This tray closes a folding drone's belly, carries the rear hinges and battery, and is the rear landing gear. 200,000 a year. Millimetres: x from the centreline, y aft, z up, ground at z −2.5.
- Frame: seam at z 8.2, half outline (18.7, −46), (18.7, 13.9), (28.65, 20.6), (29.75, 33.4), (17.95, 44.15); 1.7 screw bosses end at z 7, at (±11.8, 39).
- Front clamp: 1.7 screws at (±11.5, −40) press parts above z 26.2.
- Driver access: (±4.4, 22.8).
- Rear arms at (±23, 31): barrel 11.6 outside, 8.8 bore, underside z 8.4, pressed down with 20 N; post tip 3.94 at z 8.9, for a 1.7 screw.
- Detent springs: 1.7 end beads 19 apart along y, 7 inboard of each hinge, foot z 8.4.
- Battery: slides in from aft, underside z 13.5, half width 13.9, stops at y −31.
- Video board, 1.2 W: underside z 8.4, 1.4 screws at (−8, −13.5), (8, 11.5).
- Camera 8 x 8, lens 6, looks down at (0, 31).

So many seats at different heights call for one moulding, in ABS with a 1.1 mm floor. The sides slope in at 30° below a short upright land, down to a belly at z 3.8.

Each rear hinge gets a spigot of 8.62 mm in the 8.8 mm bore, with a socket for the post's tip. Six ribs around it carry the barrel and its 20 N. The foot stands directly below, so landing loads go straight into the hinge seat, and the pivot screw's well runs up through the foot.

Two hollow towers rise to z 26.2 at the front and leave 1.1 mm under each screw head. Ribs beside them stop the battery, which slides on two 1 mm rails with ramped ends. Slotted posts grip the springs' beads with 0.1 mm of squeeze.

Seven slots of 1.3 x 20 mm cool the video board. They run from y −11 to 9, which leaves 0.85 mm of floor to the board's screw boss at either end. Only 2 mm further forward, one would cut 1.15 mm under the boss at (−8, −13.5) and break into its pilot hole by 0.05 mm. A square wall frames the camera, and two holes pass the driver.

The part in FreeCAD (millimetres):

```python
"""Lower shell."""

import FreeCAD as App
import Part
from FreeCAD import Vector
import math

FLOOR = 2.5
WALL = 1.1
RIB = 1
DRAFT = 0.7
BIG_CLEAR = 1.9
BIG_WELL = 3.7
SMALL_PILOT = 1.1
SMALL_BOSS = 3
REAR_HINGE = (23, 31)
REAR_LEVEL = 8.4
BARREL_D = 11.6
BARREL_BORE = 8.8
PIVOT_D = 4.1
PIVOT_FOOT = 0.5
HUB_TOP = 8.6
SPIGOT_H = 1.3
HINGE_PLAY = 0.16
RING_GAP = 1.15
PIVOT_ROOT = HUB_TOP + RING_GAP
LEAF_AT = 6.4
LEAF_T = 1.2
LEAF_SPAN = 19
KNOB_D, CRUSH = 1.7, 0.1  # the leaf's ends are crush ribs, which rock in their slots
HALF = 19  # half width at the waist
FRAME_FRONT = -46
TAIL = 44.3
BELLY = 3.8
PAN_SEAM = 8.2
DECK = 28.4
TOWER = (11.5, -40)
DECK_SCREW = (4.4, 22.8)
TAIL_SCREW = (11.8, 39)
TAIL_WELL = 7
TOWER_TOP = DECK - 2 * WALL
FOOT_D, VENTS = 7.4, (7, 2.6, 1.3, -11, 9)  # belly vents: count, pitch, width, from and to y, between the video board's screw bosses
LENS_D = 6
PACK_FRONT = -31
PACK_BOTTOM = 13.5
RAIL = 12
RAIL_END = 32.4
RAMP = 1.5
RAMP_ANGLE = 30
RAMP_LENGTH = RAMP / math.tan(math.radians(RAMP_ANGLE))
VIDEO_Z = 8.4
VIDEO_SCREWS = [(-8, -13.5), (8, 11.5)]
FLOW_AT = (0, 31)
MODULE = 8
SIDES = (1, -1)


def tan(degrees):
    return math.tan(math.radians(degrees))


def both(half):
    """A symmetric outline from its left half."""
    return [*half, *((-p[0], *p[1:]) for p in half[::-1] if p[0])]


def inset(points, by):
    """The outline moved inward. A point is x, y and perhaps a corner radius."""
    corners = [Vector(p[0], p[1], 0) for p in points]
    hand = math.copysign(1, sum(a.cross(b).z for a, b in zip(corners, corners[1:] + corners[:1])))
    out = []
    for k, p in enumerate(points):
        a = (corners[k] - corners[k - 1]).normalize()
        b = (corners[(k + 1) % len(points)] - corners[k]).normalize()
        q = corners[k] + Vector(-a.y - b.y, a.x + b.x, 0) * (hand * by / (1 + a.dot(b)))
        out.append((q.x, q.y, max(p[2] - by * math.copysign(1, hand * a.cross(b).z), 0.2) if len(p) > 2 and p[2] else 0))
    return out


def outline(points, z=0.0):
    corners, ends = [Vector(p[0], p[1], z) for p in points], []
    for k, (p, c) in enumerate(zip(points, corners)):
        r = p[2] if len(p) > 2 else 0
        if not r:
            ends.append((c,))
            continue
        a = (corners[k - 1] - c).normalize()
        b = (corners[(k + 1) % len(points)] - c).normalize()
        half = a.getAngle(b) / 2
        ends.append((c + a * (r / math.tan(half)), c + (a + b).normalize() * (r / math.sin(half) - r), c + b * (r / math.tan(half))))
    edges = []
    for here, after in zip(ends, ends[1:] + ends[:1]):
        if len(here) > 1:
            edges.append(Part.Arc(*here).toShape())
        edges.append(Part.LineSegment(here[-1], after[0]).toShape())
    return Part.Wire(edges)


def prism(points, z0, z1, draft=DRAFT):
    """The outline at z0, drawn out to z1; its walls lean in by the draft on the way."""
    if not draft:
        return Part.Face(outline(points, z0)).extrude(Vector(0, 0, z1 - z0))
    return Part.makeLoft([outline(points, z0), outline(inset(points, abs(z1 - z0) * tan(draft)), z1)], True, True)


def block(x0, x1, y0, y1, z0, z1, draft=0.0):
    return prism([(x0, y0), (x1, y0), (x1, y1), (x0, y1)], z0, z1, draft)


def hinge_rib(hinge, angle, r0, r1, z0, z1):
    """A rib that runs outward from r0 to r1 at an angle about the hinge."""
    c, s = math.cos(math.radians(angle)), math.sin(math.radians(angle))
    corners = [(r0, -RIB / 2), (r1, -RIB / 2), (r1, RIB / 2), (r0, RIB / 2)]
    return prism([(hinge[0] + x * c - y * s, hinge[1] + x * s + y * c) for x, y in corners], z0, z1, -DRAFT)


def post(at, d, z0, z1, draft=DRAFT):
    """A round boss or hole of diameter d at z0, narrowing by the draft toward z1."""
    base, way, high = Vector(at[0], at[1], z0), Vector(0, 0, math.copysign(1, z1 - z0)), abs(z1 - z0)
    if draft:
        return Part.makeCone(d / 2, d / 2 - high * tan(draft), high, base, way)
    return Part.makeCylinder(d / 2, high, base, way)


def pair(solid):
    return [solid, solid.mirror(Vector(0, 0, 0), Vector(1, 0, 0))]


def spigot(hinge, level, low):
    """The shell's stub that centres an arm's barrel."""
    stub = post(hinge, BARREL_BORE - HINGE_PLAY - 0.02, level + SPIGOT_H, low, -0.5)
    return stub.makeChamfer(0.5, [e for e in stub.Edges if e.CenterOfMass.z > level + SPIGOT_H - 0.01])


def spigot_holes(hinge, level, low):
    """The socket of the post's tip, and under its floor the well of the pivot screw."""
    foot, tip = level + PIVOT_FOOT, PIVOT_D - 2 * (PIVOT_ROOT - PIVOT_FOOT) * tan(0.5)
    return [post(hinge, tip + 0.08, foot, level + SPIGOT_H, -0.5), post(hinge, BIG_CLEAR, foot, foot - WALL, 0), post(hinge, BIG_WELL, foot - WALL, low, -0.5)]


def leaf_seats(hinge, floor, level):
    """Two slotted posts that hold the ends of a detent leaf."""
    x, slot, seats = hinge[0] - LEAF_AT - LEAF_T / 2, (KNOB_D - CRUSH) / 2, []
    for way in SIDES:
        y0, y1, y2 = (hinge[1] + way * (LEAF_SPAN / 2 + d) for d in (-0.8, KNOB_D / 2 + 0.15, KNOB_D / 2 + 1.05))
        seat = block(x - slot - RIB, x + slot + RIB, y0, y2, level + 2.8, floor - 0.3, -DRAFT)
        seats.append(seat.cut(block(x - slot, x + slot, y0 - way, y1, level, level + 3)))
    return seats


PAN = both([(HALF - 0.3, FRAME_FRONT), (HALF - 0.3, 13.9), (28.65, 20.6, 3.9), (29.75, 33.4, 4.9), (17.95, TAIL - 0.15, 3)])
PAN_SLOPE, PAN_LAND = 30, 0.7


def pan_wells():
    """The screw wells that open in the belly."""
    return [*pair(post(TOWER, BIG_WELL + 0.4, BELLY - 0.5, TOWER_TOP - WALL, 0.5)), *pair(post(TAIL_SCREW, BIG_WELL, BELLY - 0.5, TAIL_WELL - WALL, 0))]


def battery_rail(y0, y1):
    """A stretch of the left rail, level from y0 to y1 and then a ramp."""
    top = PACK_BOTTOM - 0.1
    corners = [(y1, top), (y1 + 2 * RAMP_LENGTH, top - 2 * RAMP), (y1 + 2 * RAMP_LENGTH, top + 1), (y1, top + 1), (y1, top)]
    ramp = Part.Face(Part.makePolygon([Vector(0, y, z) for y, z in corners])).extrude(Vector(HALF, 0, 0))
    return block(RAIL, RAIL + RIB, y0, y1 + RAMP_LENGTH, top, BELLY + WALL - 0.3, -0.5).cut(ramp)


def make_lower_shell():
    floor, rail = BELLY + WALL, PACK_BOTTOM - 0.1
    count, pitch, width, y0, y1 = VENTS

    pan = prism(PAN, PAN_SEAM, PAN_SEAM - PAN_LAND, 0).fuse(prism(PAN, PAN_SEAM - PAN_LAND, BELLY, PAN_SLOPE))
    pan = pan.cut(prism(inset(PAN, 1), PAN_SEAM, floor, PAN_SLOPE))
    within = prism(inset(PAN, -0.2), REAR_LEVEL + 0.5, floor - 0.3, PAN_SLOPE)
    seat = [hinge_rib(REAR_HINGE, a, 3.6, BARREL_D / 2 - 0.2, REAR_LEVEL, floor - 0.3).common(within) for a in range(25, 360, 60)]  # the barrel turns on these ribs
    tie = hinge_rib(REAR_HINGE, 145, 5, math.dist(REAR_HINGE, TAIL_SCREW) - 2.3, PAN_SEAM - 0.1, floor - 0.3)  # to the tail screw
    pan = pan.fuse(block(2.3 - TAIL_SCREW[0], TAIL_SCREW[0] - 2.3, TAIL_SCREW[1] - RIB / 2, TAIL_SCREW[1] + RIB / 2, PAN_SEAM + 1.5, floor - 0.3, -DRAFT))
    beyond_pan = block(0, 40, 0, 50, 0, PAN_SEAM).cut(within)
    for solid in (post(TOWER, BIG_WELL + 2.5, floor - 0.3, TOWER_TOP, 0.5), post(TAIL_SCREW, BIG_WELL + 2, floor - 0.3, TAIL_WELL),
                  battery_rail(PACK_FRONT - 1, -27), battery_rail(-12, RAIL_END), block(RAIL, RAIL + RIB, TOWER[1] + 2.4, PACK_FRONT - 0.03, rail + 2.5, floor - 0.3, -0.6),  # the battery's stop, which the tower backs
                  spigot(REAR_HINGE, REAR_LEVEL, floor - 0.3), *seat, tie,
                  post(REAR_HINGE, FOOT_D, BELLY + 0.3, -FLOOR, 7), *(slotted.cut(beyond_pan) for slotted in leaf_seats(REAR_HINGE, floor, REAR_LEVEL)),
                  *(block(HALF - 2.35, HALF - 1.4, y, y + 6, PAN_SEAM + 1.2, 6.1, -0.5) for y in (-30, 2))):  # tabs inside the frame's flank
        pan = pan.fuse(pair(solid))
    pan = pan.fuse([post(at, SMALL_BOSS + 0.3, floor - 0.3, VIDEO_Z) for at in VIDEO_SCREWS])

    # pocket of the downward camera
    x, y = FLOW_AT
    outer, inner = (MODULE + 2.1) / 2, (MODULE + 0.2) / 2
    pocket = block(x - outer, x + outer, y - outer, y + outer, floor, floor + 2.6)
    pocket = pocket.cut(block(x - inner, x + inner, y - inner, y + inner, floor, floor + 2.6))
    pan = pan.fuse(pocket).removeSplitter()

    pan = pan.cut([*pan_wells(), *(s for hole in spigot_holes(REAR_HINGE, REAR_LEVEL, -FLOOR) for s in pair(hole))])
    pan = pan.cut([*pair(post(TOWER, BIG_CLEAR, TOWER_TOP - 2, DECK, 0)), *pair(post(TAIL_SCREW, BIG_CLEAR, floor, TAIL_WELL + 1, 0)), *(post(at, SMALL_PILOT, VIDEO_Z, floor - 0.3, 0) for at in VIDEO_SCREWS)])

    openings = []
    for k in range(count):
        x = (k - (count - 1) / 2) * pitch
        openings.append(block(x - width / 2, x + width / 2, y0, y1, BELLY, floor))
    openings.append(post(FLOW_AT, LENS_D + 0.2, BELLY, floor, 0))
    openings += pair(post(DECK_SCREW, BIG_WELL + 0.4, BELLY, floor, 0))  # the driver reaches the deck's screws through the empty bay
    return pan.cut(openings)


result = make_lower_shell()
Part.show(result)
```
